Needed: the anticlockwise propeller (seen from above) for a 5-inch quadcopter, 6,000 a year.

It must give 16 N at 30,000 rpm from at most 0.2 N m. The next rotor's axis is 134 mm away, with a propeller of the same size at the same height. The arm's top lies 18.4 mm below the seat.

The seat is flat, 11.6 mm across, with ten shallow radial grooves. A 5 mm shaft rises through it, threaded M5 at the top, and leaves 6.8 mm between seat and nut. The nut's flange is 10.4 mm across and clamps with 1,000 N.

Crews break many of these in training, so it should bend before it shatters. Use is dry, from 0 to 40 °C.

Toughness and 6,000 twisted shapes a year point to injection-moulded polycarbonate. Three blades share the thrust on a 130 mm circle, which leaves 4 mm to the next propeller. The outer blade is pitched at about 91 mm a turn.

The sections are cambered, with a round nose. They thin from 2 mm near the hub to 0.7 mm at the tip, with a 0.4 mm trailing edge, so that the melt still reaches the end. At 11 mm radius the blade's pull is about 270 N on 18 mm², 15 MPa. On a stiff blade thrust would add 5.3 N x 34 mm / 4 mm³ = 45 MPa of bending, too much for polycarbonate. The pull straightens this flexible one and takes part of that away; how much, a spin test must show.

The hub is 13.2 x 6.8 mm with a 5.1 mm bore. Six pockets from below, 4.5 mm deep, thin its 4 mm wall against sink marks and leave the top whole under the nut. Hub, bore and pockets are drafted.

CAD program (FreeCAD, mm):

```python
"""Propeller CCW."""

import math

import FreeCAD as App
import Part
from FreeCAD import Vector

HUB_D, HUB_H, PROP_BORE, HUB_DRAFT = 13.2, 6.8, 5.1, 1.5
HUB_POCKETS, HUB_POCKET_D, HUB_POCKET_R, HUB_POCKET_DEPTH = 6, 1.8, 4.55, 4.5
BLADES = 3
TRAILING_EDGE, CAMBER = 0.4, 0.025  # the camber is a share of the chord
BLADE = [
    (4, 4.6, -4.2, 3.2, 3.3, 2.4),
    (11, 5.8, -5.0, 4.6, 3.3, 2.0),
    (18, 6.5, -6.5, 5.6, 3.3, 1.7),
    (25, 6.8, -7.3, 5.8, 3.3, 1.55),
    (32, 6.9, -7.0, 5.5, 3.4, 1.5),
    (40, 6.6, -5.9, 4.5, 3.6, 1.3),
    (48, 5.7, -4.7, 3.2, 3.8, 1.2),
    (55, 4.4, -3.9, 2.2, 4.0, 1.1),
    (61, 2.4, -3.4, 1.4, 4.1, 1.05),
    (64.9, 0, -3.0, 0.7, 4.1, 0.7),
]
AEROFOIL = [(0.025, 0.46), (0.1, 0.8), (0.3, 1), (0.6, 0.96), (0.88, 0.72)]
Z = Vector(0, 0, 1)


def section(points):
    """Half a section, (radius, height) at each corner, ready to revolve about z."""
    return Part.Face(Part.makePolygon([Vector(x, 0, z) for x, z in points + points[:1]]))


def spline(points, knots, start, end):
    """A cubic spline that passes each point at its knot, with the full start and end derivatives."""
    t = [knots[0]] * 3 + knots + [knots[-1]] * 3
    poles = [points[0] + start * ((knots[1] - knots[0]) / 3)]
    ratios = [0]
    # each inner point is a blend of three neighbouring poles: a tridiagonal system
    for j, p in enumerate(points[1:-1], 4):
        before = (t[j + 1] - t[j]) ** 2 / ((t[j + 1] - t[j - 1]) * (t[j + 1] - t[j - 2]))
        after = (t[j] - t[j - 1]) ** 2 / ((t[j + 1] - t[j - 1]) * (t[j + 2] - t[j - 1]))
        pivot = 1 - before - after - before * ratios[-1]
        poles.append((p - poles[-1] * before) * (1 / pivot))
        ratios.append(after / pivot)
    poles.append(points[-1] - end * ((knots[-1] - knots[-2]) / 3))
    for i in range(len(poles) - 2, 0, -1):
        poles[i] = poles[i] - poles[i + 1] * ratios[i]

    curve = Part.BSplineCurve()
    mults = [4] + [1] * (len(knots) - 2) + [4]
    curve.buildFromPolesMultsKnots([points[0], *poles, points[-1]], mults, knots, False, 3)
    return curve.toShape()


def blade_section(station, hand):
    """A cambered aerofoil with a round nose and a fine trailing edge. hand is 1 for anticlockwise and -1 for clockwise."""
    r, lead, trail, rise, mid, thick = station

    def point(share, lift):
        arch = 4 * CAMBER * (lead - trail) * share * (1 - share)
        return Vector(r, hand * (lead - share * (lead - trail)), mid + (0.5 - share) * rise + arch + lift)

    def surface(side):
        points = [point(share, side * swell * thick / 2) for share, swell in AEROFOIL] + [point(1, side * TRAILING_EDGE / 2)]
        knots = [math.sqrt(share) for share, _ in AEROFOIL]
        start = Vector(0, 0, side * thick / 2 * AEROFOIL[0][1] / knots[0])
        end = (points[-1] - points[-2]) * (2.4 / (1 - AEROFOIL[-1][0]))
        return spline([point(0, 0), *points], [0.0, *knots, 1.0], start, end)

    back, face = surface(1), surface(-1)
    edge = Part.LineSegment(point(1, TRAILING_EDGE / 2), point(1, -TRAILING_EDGE / 2)).toShape()
    return Part.Wire([back, edge, face])


hand = 1

r, draft = HUB_D / 2, HUB_H / 2 * math.tan(math.radians(HUB_DRAFT))
blade = Part.makeLoft([blade_section(station, hand) for station in BLADE], True, False, False, 8)
hub = section([(0, 0), (r - draft, 0), (r, HUB_H / 2), (r - draft, HUB_H), (0, HUB_H)]).revolve(Vector(), Z, 360)
blades = [blade.rotated(Vector(), Z, i * 360 / BLADES) for i in range(BLADES)]
propeller = hub.multiFuse(blades).removeSplitter()

propeller = propeller.cut(Part.makeCone(PROP_BORE / 2 + 0.07, PROP_BORE / 2, HUB_H))
for i in range(HUB_POCKETS):
    angle = math.radians((i + 0.5) * 360 / HUB_POCKETS)
    centre = Vector(HUB_POCKET_R * math.cos(angle), HUB_POCKET_R * math.sin(angle), 0)
    propeller = propeller.cut(Part.makeCone(HUB_POCKET_D / 2, HUB_POCKET_D / 2 - 0.08, HUB_POCKET_DEPTH, centre))

result = propeller
Part.show(result)
```
